This part carries every working piece of a small foam quadcopter, 50,000 a year, from tools with one straight pull. From the ground midway between the rotors, x forward and y to the left, it holds four motors, 7 mm thick and 16 long, shaft up, front faces at z 28.6 on x ±51 and z 22.6 on y ±47, each wired from its foot to a 38 × 34.6 mm board (underside z 19.4, 1.7 mm holes at x ±15, y ±7.3) whose switch lever leaves rightward at x 8.5, z 17.6; four 3 mm lamps point down from the board at x ±16.3, y ±15.7, and its battery pigtail's two 1.6 mm wires leave downward at x -14.2 and -17, y -11; the foam leaves it slots 4.4 mm wide. A lid, screwed down together with the foam's top cover at x ±21.6, y ±10.8, meets it at z 23, or 17 at the wing motors, an 8 mm thick cell hangs below z 13.5 behind a door hooked at y ±5, z 5.9 and latched at x 9, z 10.4, and hard landings press each motor down with 6 N.

Four motors far from the centre and a 6 N blow on each call for stiff arms in a material that springs back, so I mould the whole frame in PA6. Each arm is an open channel, 4 mm wide to pass the foam's slot, with 1 mm walls; the motor's wires lie inside. The weakest section is 3.5 mm high and 11 mm from a wing motor's axis: 6 × 11 / 4.7 mm³ = 14 MPa. Two pairs of ribs carry the arms' walls across the tray floor to the opposite arm.

Each motor stands in a slotted cup with a 7.1 mm bore, where four crush ribs leave 6.8 mm and grip the can at its foot. Two posts take the board's screws and two pins locate it. The windows for the door's hooks and latches run up through the floor, so the core forms them without slides. Barbs on the cups hold the lid.

CAD program (build123d, mm):

```python
"""Frame."""

import functools
import math
from build123d import *

LONG_ARM = 51  # centre to the front and rear rotor
WING_ARM = 47  # centre to a wing rotor
SEAM = 23  # where frame and frame lid meet
WING_SEAM = 17  # the same at the wing motors, which stand lower
ARMS = {"front": (0, LONG_ARM, SEAM), "left": (90, WING_ARM, WING_SEAM), "rear": (180, LONG_ARM, SEAM), "right": (270, WING_ARM, WING_SEAM)}  # heading, length, seam at the cup
POST_X, POST_Y = 21.6, 10.8
POSTS = [(sx * POST_X, sy * POST_Y) for sx in (1, -1) for sy in (1, -1)]
WELL_FLOOR = 1
WALL, THIN, DRAFT, ROOT_R = 1, 0.9, 0.6, 0.3
TRAY_L, TRAY_W, TRAY_R, TRAY_Z = 48.6, 38, 3, 13.5
FLOOR_Z = TRAY_Z + THIN
ARM_W, LONG_ARM_Z, ARM_KNEE = 4, 17.5, 2
GUSSET = 3.4  # under the root of the front and rear arm
ROOT_WALL, ROOT_WALL_W = 1.2, 17  # the tray's end walls are thicker where these arms stand on them
SPAR_T, SPAR_Z, SPAR_KNEE = 1.1, 19, 19.5  # two pairs of ribs carry the arms' walls across the floor, under the board; the long pair rises to the seam beyond it
WING_CRANK = [(19.3, SEAM), (23.3, 19.5), (33, 19.5), (36, WING_SEAM)]  # the seam along a wing arm: distance from the centre, z
RIB_REACH = 8  # the hollow rib for the leads, from the rotor's axis
CUP_D, CUP_DEPTH, CUP_BORE = 8.8, 12.6, 7.1
CUP_VENT, CUP_SEAT_T = 3.6, 1.2  # the ring that the motor stands on
CUP_GRIP = 6.8
CUP_RIB_D = 1.2
CUP_SLOT_W, CUP_SLOT_TOP, CUP_SLOT_R, LEAD_IN = 1.5, 6.5, 3, 0.3
CAP_H = 6.7
PLAY = 0.2  # over the motor, under a barb, round a hook
LOOP_PLAY = 0.1
BARB_W, BARB_H, BARB_TOP, BARB_CATCH = 2, 0.5, 1.2, 4.3
PEG_REACH, PEG_SIDE, PEG_D, PEG_L = 21, 2.7, 1.3, 2.2  # from the rotor's axis, along and across the arm
BOSS_D, BOSS_H = 3, 4.6
SCREW_D = 1.4
LONG_SCREW = 5
SHORT_SCREW = 4
PILOT_D, PILOT_SPARE = 1.1, 0.6
BAY_X, BAY_W, BAY_WALL, BAY_R = (-22.8, 24), 28, 1.1, 1.8  # battery bay, outside; the door's back wall and latches cover its windows, so that no twig reaches the cell
BAY_Z = WING_SEAM - CUP_DEPTH
CHANNEL_W, DIVIDER_T, DIVIDER_END = 3.8, 1.2, 15.3  # a wall parts the cell from the channel on its right, where leads and plug lie
CHANNEL_Y = BAY_WALL + CHANNEL_W / 2 - BAY_W / 2
DIVIDER_Y = CHANNEL_Y + (CHANNEL_W + DIVIDER_T) / 2
BULKHEAD_X, BULKHEAD_H = 14.8, 3.5  # stops the cell in a crash before its head and leads meet the wall
SLEEVE_D, SLEEVE_BORE, SLEEVE_Z = 3.4, 1.7, 18.4  # hold the pigtail's two wires, so that no bending reaches their solder joints
HOOK_Y = 5
HOOK_W = 3.6
HOOK_BAR = 1.5
LATCH_X = 9
LATCH_BAR = 6
LATCH_BARB_W = 3.4
BOARD_T = 0.8
BOARD_Z = 19.4
BOARD_TOP = BOARD_Z + BOARD_T
MOUNT_X = 15
MOUNT_Y = 7.3
MOUNT_PIN = 1.5
BOARD_SCREWS = [(MOUNT_X, MOUNT_Y), (-MOUNT_X, -MOUNT_Y)]
BOARD_PINS = [(MOUNT_X, -MOUNT_Y), (-MOUNT_X, MOUNT_Y)]
LAMP_X = 16.3
LAMP_Y = 15.7
LAMP_HOLE = 3.2
SWITCH_AT = (8.5, -15.7)
LEVER_SLOT = (5, 2.5)
SLIDE_SWITCH_MID = 1.85  # depth of the body's middle below the board
LEVER_Z = BOARD_Z - SLIDE_SWITCH_MID
PIGTAIL_HOLES = [(-14.2, CHANNEL_Y), (-17, CHANNEL_Y)]
MOTOR_L = 16
MOTOR_FACE = CAP_H - THIN - PLAY  # above the seam


def tan(degrees):
    return math.tan(math.radians(degrees))


def on_arm(arm, along, across=0, z=0):
    """A point given along and across one of the four arms."""
    return Vector(along, across, z).rotate(Axis.Z, ARMS[arm][0])


def rotor(arm, z=0):
    return on_arm(arm, ARMS[arm][1], 0, z)


def side_prism(points, width, plane=Plane.XZ):
    """A side view drawn out evenly to both sides."""
    with BuildPart() as prism:
        with BuildSketch(plane):
            Polygon(*points, align=None)
        extrude(amount=width / 2, both=True)
    return prism.part


def taper_box(length, width, radius, z0, z1, draft, at=(0, 0)):
    """A block that has its size at z0 and narrows toward z1; a negative draft widens it."""
    with BuildPart() as block:
        for z, less in ((z0, 0), (z1, abs(z1 - z0) * tan(draft))):
            with BuildSketch(Plane.XY.offset(z)), Locations(at):
                if radius:
                    RectangleRounded(length - 2 * less, width - 2 * less, radius - less)
                else:
                    Rectangle(length - 2 * less, width - 2 * less)
        loft(ruled=True)
    return block.part


def taper_pin(d, z0, z1, draft, at=(0, 0)):
    """A round pin that has its size at z0 and narrows toward z1; a negative draft widens it."""
    plane = Plane((at[0], at[1], z0), z_dir=(0, 0, z1 - z0))
    if not draft:
        return Solid.make_cylinder(d / 2, abs(z1 - z0), plane)
    return Solid.make_cone(d / 2, d / 2 - abs(z1 - z0) * tan(draft), abs(z1 - z0), plane)


def both_ends(half):
    """A cross-section from its half on the plus side."""
    return list(half) + [(-y, z) for y, z in reversed(half)]


def seam_line(arm):
    """The seam along an arm, from the centre outward: distance, z."""
    crank = WING_CRANK if ARMS[arm][2] == WING_SEAM else []
    return [(0, SEAM), *crank, (80, ARMS[arm][2])]


def arm_side(arm, inset):
    """An arm seen from the side, with the rib for the leads: outside (inset 0), or its channel, which runs on into the motor's bore."""
    _, length, seam = ARMS[arm]
    wing = seam == WING_SEAM
    wall, under, rib = (TRAY_W if wing else TRAY_L) / 2, (TRAY_Z if wing else LONG_ARM_Z) + inset, length - RIB_REACH + inset
    root, end = wall - (2 * WALL if inset else THIN / 2), length - (CUP_SLOT_R if inset else 0)
    heel = [(root, under)] if wing else [(root, TRAY_Z + inset), (wall - inset / 2, TRAY_Z + inset), (wall + GUSSET - inset / 2, under)]
    knee = ARM_KNEE + inset / 2
    low = seam - CUP_DEPTH
    lean = (SEAM - low) * tan(DRAFT)
    return [(root, SEAM), *heel, (rib - knee, under), (rib, under - knee), (rib + lean, low), (end - lean, low), (end, SEAM)]


def arm_bar(arm, inset=0):
    with BuildPart() as bar:
        add(side_prism(arm_side(arm, inset), 2 * ARM_W))
        add(taper_box(200, ARM_W - 2 * inset, 0, SEAM, 0, DRAFT), mode=Mode.INTERSECT)
    return bar.part.rotate(Axis.Z, ARMS[arm][0])


def peg_places(arm):
    """The two pegs at an arm's root, on the seam."""
    _, length, seam = ARMS[arm]
    return [on_arm(arm, length - PEG_REACH, side * PEG_SIDE, WING_CRANK[1][1] if seam == WING_SEAM else SEAM) for side in (1, -1)]


def at_cup(arm):
    """The middle of a motor cup on its seam, with x along the arm."""
    return Location(rotor(arm, ARMS[arm][2]), (0, 0, ARMS[arm][0]))


def on_cups(*shapes):
    return [shape.moved(at_cup(arm)) for arm in ARMS for shape in shapes]


def over_seam():
    """All that lies over the seam between frame and lid."""
    return side_prism(both_ends(seam_line("left")[1:] + [(80, 45)]), 160, Plane.YZ)


def motor_cup():
    """The outside of a cup with its two barbs."""
    out = CUP_D / 2 + LOOP_PLAY + BARB_H
    with BuildPart() as cup:
        add(taper_pin(CUP_D, 0, -CUP_DEPTH, DRAFT))
        add(side_prism(both_ends([(CUP_BORE / 2, -BARB_TOP), (out, -BARB_CATCH + 0.5), (out, -BARB_CATCH)]), BARB_W, Plane.YZ))
    return cup.part


def crush_ribs(count, grip, d, z0, z1, lead_in, draft=0):
    """Round ribs in a bore that leave the diameter `grip` free at z0, and run to their tapered ends at z1."""
    end = z1 - math.copysign(lead_in, z1 - z0)
    with BuildPart() as ribs:
        with BuildSketch(Plane.XZ):
            Polygon((0, z0), (d / 2, z0), (d / 2 - abs(end - z0) * tan(draft), end), (d / 8, z1), (0, z1), align=None)
        revolve(axis=Axis.Z)
    return [ribs.part.moved(Location(((grip + d) / 2, 0, 0))).rotate(Axis.Z, (k + 0.5) * 360 / count) for k in range(count)]


def cup_bore():
    seat = MOTOR_FACE - MOTOR_L
    with BuildPart() as bore:
        add(taper_pin(CUP_BORE, seat, 0, -DRAFT))
        add(crush_ribs(4, CUP_GRIP, CUP_RIB_D, seat - 0.1, -LEAD_IN, 1, DRAFT), mode=Mode.SUBTRACT)
    return bore.part


def cup_slots():
    """Three slots that let the cup grip, the vent in its floor, and the way out for the leads."""
    seat, low = MOTOR_FACE - MOTOR_L, -CUP_DEPTH - 1
    with BuildPart() as slots:
        slot = taper_box(CUP_D / 2, CUP_SLOT_W, 0, -CUP_SLOT_TOP, low, -DRAFT, (CUP_SLOT_R + CUP_D / 4, 0))
        add([slot.rotate(Axis.Z, angle) for angle in (-90, 0, 90)])
        add([taper_pin(CUP_VENT, seat, low, -1), taper_pin(CUP_BORE - 0.2, seat - CUP_SEAT_T, low, -1)])
        add(taper_box(CUP_D / 2 + 0.5, ARM_W - 2 * WALL - 0.3, 0, seat, low, -DRAFT, (-CUP_D / 4 - 0.25, 0)))
    return slots.part


def lamp_places():
    return [(sx * LAMP_X, sy * LAMP_Y) for sx in (1, -1) for sy in (1, -1)]


def frame_rooms():
    """The hollows of the frame that open upward: tray, channels, motor bores, peg holes, and the openings for lever, lamps, hooks and latches."""
    with BuildPart() as tray:
        add(taper_box(TRAY_L - 2 * THIN, TRAY_W - 2 * THIN, TRAY_R - THIN, SEAM, FLOOR_Z, 1))
        add([taper_box(2 * ROOT_WALL, ROOT_WALL_W, 0, SEAM, TRAY_Z, -DRAFT, (side * TRAY_L / 2, 0)) for side in (1, -1)], mode=Mode.SUBTRACT)
        fillet(tray.faces().sort_by(Axis.Z)[0].edges(), ROOT_R)
    rooms = [tray.part]
    rooms.append(taper_box(LEVER_SLOT[0], 3 * WALL, 0, LEVER_Z - LEVER_SLOT[1] / 2, SEAM, -1, (SWITCH_AT[0], -TRAY_W / 2 + WALL / 2)))
    rooms += [taper_pin(LAMP_HOLE, TRAY_Z, FLOOR_Z, -1, at) for at in lamp_places()]
    rooms += [taper_box(BAY_WALL + 2 * PLAY, HOOK_W + 2 * PLAY, 0, BAY_Z + HOOK_BAR, FLOOR_Z + ROOT_R, -DRAFT, (BAY_X[0] + BAY_WALL / 2, y)) for y in (HOOK_Y, -HOOK_Y)]
    rooms += [taper_box(LATCH_BARB_W + 2 * PLAY, BAY_WALL + 2 * PLAY, 0, BAY_Z + LATCH_BAR, FLOOR_Z + ROOT_R, -DRAFT, (LATCH_X, side * (BAY_W - BAY_WALL) / 2)) for side in (1, -1)]
    for arm in ARMS:
        rooms.append(arm_bar(arm, WALL))
        rooms += [taper_pin(PEG_D, p.Z - PEG_L - 0.5, p.Z, -DRAFT, tuple(p)) for p in peg_places(arm)]
    return rooms + on_cups(cup_bore())


def pilot(at, z, engaged):
    """The hole that a screw forms its thread in, with a lead-in."""
    return taper_pin(PILOT_D + engaged * tan(DRAFT), z, z - engaged - PILOT_SPARE, DRAFT, at).fuse(Solid.make_cone(SCREW_D / 2 + 0.05, PILOT_D / 2, LEAD_IN, Plane((*at, z), z_dir=(0, 0, -1))))


def bay_box(inset, top):
    draft = -DRAFT if inset else DRAFT
    return taper_box(BAY_X[1] - BAY_X[0] - 2 * inset, BAY_W - 2 * inset, BAY_R - inset, top, BAY_Z - inset, draft, (sum(BAY_X) / 2, 0))


def spars():
    """Each arm's walls run on across the floor to the opposite arm."""
    across, end = (ARM_W - SPAR_T) / 2, TRAY_L / 2 - WALL
    with BuildPart() as long_spar:
        add(side_prism(both_ends([(end, FLOOR_Z), (end, SEAM), (SPAR_KNEE + 2, SEAM), (SPAR_KNEE, SPAR_Z + 1), (SPAR_KNEE - 0.2, SPAR_Z)]), 2 * SPAR_T))
        add(taper_box(2 * TRAY_L, SPAR_T, 0, FLOOR_Z, SEAM, DRAFT), mode=Mode.INTERSECT)
    short_spar = taper_box(SPAR_T, TRAY_W - THIN, 0, FLOOR_Z, SPAR_Z, DRAFT)
    return [spar.moved(Location(side * way * across)) for spar, way in ((long_spar.part, Vector(0, 1, 0)), (short_spar, Vector(1, 0, 0))) for side in (1, -1)]


def sleeve_bores():
    return [taper_pin(SLEEVE_BORE, TRAY_Z, SLEEVE_Z, -DRAFT, at) for at in PIGTAIL_HOLES]


@functools.cache
def make_frame():
    pegs = [p for arm in ARMS for p in peg_places(arm)]
    back, side = BAY_X[0] + BAY_WALL / 2, (BAY_W - BAY_WALL) / 2
    with BuildPart() as frame:
        add([taper_box(TRAY_L, TRAY_W, TRAY_R, SEAM, TRAY_Z, 1), bay_box(0, TRAY_Z)])
        add([arm_bar(arm) for arm in ARMS] + on_cups(motor_cup()) + [taper_pin(BOSS_D, p.Z, p.Z - BOSS_H, DRAFT, tuple(p)) for p in pegs])
        add([over_seam(), bay_box(BAY_WALL, TRAY_Z)], mode=Mode.SUBTRACT)
        add(taper_box(DIVIDER_END - back, DIVIDER_T, 0, TRAY_Z, BAY_Z, DRAFT, ((DIVIDER_END + back) / 2, DIVIDER_Y)))
        add(taper_box(WALL, side - DIVIDER_Y + DIVIDER_T / 2, 0, TRAY_Z, TRAY_Z - BULKHEAD_H, DRAFT, (BULKHEAD_X, (side + DIVIDER_Y - DIVIDER_T / 2) / 2)))
        add(frame_rooms() + on_cups(cup_slots()), mode=Mode.SUBTRACT)
        posts = [taper_pin(BOSS_D, SEAM, FLOOR_Z, -DRAFT, at) for at in POSTS]  # for the cover screws, tied to the end walls
        ties = [taper_box(2.2, WALL, 0, SEAM, FLOOR_Z, -DRAFT, (x + math.copysign(1, x), y)) for x, y in POSTS]
        mounts = [taper_pin(BOSS_D, BOARD_Z, FLOOR_Z, -1, at) for at in BOARD_SCREWS] + [taper_pin(BOSS_D - 0.6, BOARD_Z, FLOOR_Z, -1, at) for at in BOARD_PINS]
        sleeves = [taper_pin(SLEEVE_D, SLEEVE_Z, FLOOR_Z, -DRAFT, at) for at in PIGTAIL_HOLES]
        sleeves.append(taper_box(1.6, 2, 0, SLEEVE_Z, FLOOR_Z, -DRAFT, (-MOUNT_X, (CHANNEL_Y - MOUNT_Y) / 2)))  # tied to the boss beside them
        add(posts + ties + mounts + sleeves + spars() + [taper_pin(MOUNT_PIN, BOARD_Z, BOARD_TOP + 0.7, 3, at) for at in BOARD_PINS])
        pilots = [pilot(at, SEAM, LONG_SCREW - WELL_FLOOR - THIN) for at in POSTS] + [pilot(at, BOARD_Z, SHORT_SCREW - BOARD_T) for at in BOARD_SCREWS]
        add(pilots + sleeve_bores(), mode=Mode.SUBTRACT)
    return frame.part


result = make_frame()
```
